Please design the bracket that holds a leg's lift servo on its hip link; 18,000 a year, the same piece for left and right legs.

Datum: centre of the hip link's flat outer face, x outward, z up, y toward the servo's output.

The link's face is 16 mm wide, flat to z = ±16, and has M2 threads at y = ±5, z = ±13.5. The bracket takes the pair at y = -5; on the opposite legs the output changes sides, and the bracket takes the other pair.

The servo's case is 12 mm in x and 23 mm in z, centred at x = 11, z = 0. It slides in from outside. Its lugs face -y at y = 1.3, with M2 clearance holes at z = ±13.75. The output axis is at z = 6.

The thigh turns about that axis. Its web passes above the bracket no closer than 14 mm to the axis, and comes no nearer the link than x = 4.

The servo's clutch slips at 0.35 N m. With the robot standing, a forced foot then puts 0.44 N m of bending on the link's face.

The servo must enter from outside and be screwed through its lugs, so the bracket is an L: a flange on the link and an upright plate with an open C for the case. Its 1.5 mm 5052-H32 suits one bend and direct M2 threads, 3.75 pitches deep. The quantity justifies a progressive die.

The C is 23.3 mm high, 0.15 mm clear at each end of the case, so it only guides the case. The screws have 0.1 mm round them in the lugs, so they bear first and take the servo's torque. The lug threads sit 27.5 mm apart: 0.35 / 0.0275 = 13 N on each screw at clutch slip.

The flange is 34 mm tall with its screws at z = ±13.5. From one screw to the far end of the link's flat face is 29.5 mm, so 0.44 N m pulls that screw with about 15 N.

The lips are chamfered 1.8 mm. Their upper corner then stays 12 mm from the lift axis, 2 mm inside the thigh's sweep. The top edge lies more than 14 mm from that axis only between the link and x = 2.3, where the web never comes. The piece is symmetrical top to bottom, so turning it over suits the other side.

CAD program (FreeCAD, mm):

```python
"""Coxa seat. x = 0 lies 18 mm inward of the brief's datum, on the hip's swing axis; y and z are as in the brief."""

import FreeCAD as App
import Part
from FreeCAD import Vector

SHEET = 1.5
BEND = 2 * SHEET
M2 = 2.0
M2_CLEAR = 2.2
CASE_W, CASE_NOSE, CASE_TAIL = 12.0, 5.5, -17.5
CASE_L = CASE_NOSE - CASE_TAIL
LUG_T = 2.4
LUG_TOP = 3.7
LUG_PITCH = 27.5
LUG_BOTTOM = LUG_TOP - LUG_T
SEAT_PLAY = 0.15  # round the case in its seat
COXA = 29.0
FORK_BACK = 18.0
FORK_W = 16.0
FORK_HOLE_Y, FORK_HOLE_Z = 5.0, 13.5
SEAT_HALF, SEAT_LIP, SEAT_CHAMFER = 17.0, 6.5, 1.8


def servo_jaws(half):
    """The open side of a seat, from its upper lip round the case to its lower lip; the case is centred on the origin."""
    x, y = CASE_W / 2 + SEAT_PLAY, CASE_L / 2 + SEAT_PLAY
    upper = [(SEAT_LIP - SEAT_CHAMFER, half), (SEAT_LIP, half - SEAT_CHAMFER), (SEAT_LIP, y), (-x, y)]
    return [*upper, *((a, -b) for a, b in reversed(upper))]


def seat_plate():
    """The coxa seat's plate, from its bend outward."""
    root = FORK_BACK + BEND
    outline = [(root, SEAT_HALF), *((COXA + x, y) for x, y in servo_jaws(SEAT_HALF)), (root, -SEAT_HALF)]
    points = [Vector(x, LUG_BOTTOM, z) for x, z in outline]
    plate = Part.Face(Part.makePolygon(points + points[:1])).extrude(Vector(0, -SHEET, 0))
    middle = LUG_BOTTOM - SHEET / 2
    corners = [
        e for e in plate.Edges
        if abs(e.CenterOfMass.y - middle) < 0.01 and e.CenterOfMass.x > root + 0.1
    ]
    return plate.makeFillet(0.5, corners)


def seat_flange():
    """The coxa seat's flange, from its bend to its edge."""
    width = FORK_W / 2 + LUG_BOTTOM - BEND
    flange = Part.makeBox(SHEET, width, 2 * SEAT_HALF, Vector(FORK_BACK, -FORK_W / 2, -SEAT_HALF))
    corners = [
        e for e in flange.Edges
        if abs(e.CenterOfMass.y + FORK_W / 2) < 0.01 and abs(e.Length - SHEET) < 0.01
    ]
    flange = flange.makeFillet(1, corners)
    for z in (FORK_HOLE_Z, -FORK_HOLE_Z):
        start = Vector(FORK_BACK - 1, -FORK_HOLE_Y, z)
        flange = flange.cut(Part.makeCylinder(M2_CLEAR / 2, SHEET + 2, start, Vector(1, 0, 0)))
    return flange


SEAT_HOLES = [(COXA, k * LUG_PITCH / 2) for k in (1, -1)]

plate = seat_plate()
for x, z in SEAT_HOLES:
    plate = plate.cut(Part.makeCylinder(M2 / 2, SHEET + 2, Vector(x, LUG_BOTTOM + 1, z), Vector(0, -1, 0)))

centre = Vector(FORK_BACK + BEND, LUG_BOTTOM - BEND, -SEAT_HALF)
bend = Part.makeCylinder(BEND, 2 * SEAT_HALF, centre)
bend = bend.cut(Part.makeCylinder(BEND - SHEET, 2 * SEAT_HALF, centre))
bend = bend.common(Part.makeBox(BEND, BEND, 2 * SEAT_HALF, centre - Vector(BEND, 0, 0)))

seat = plate.multiFuse([bend, seat_flange()]).removeSplitter()

result = seat
Part.show(result)
```
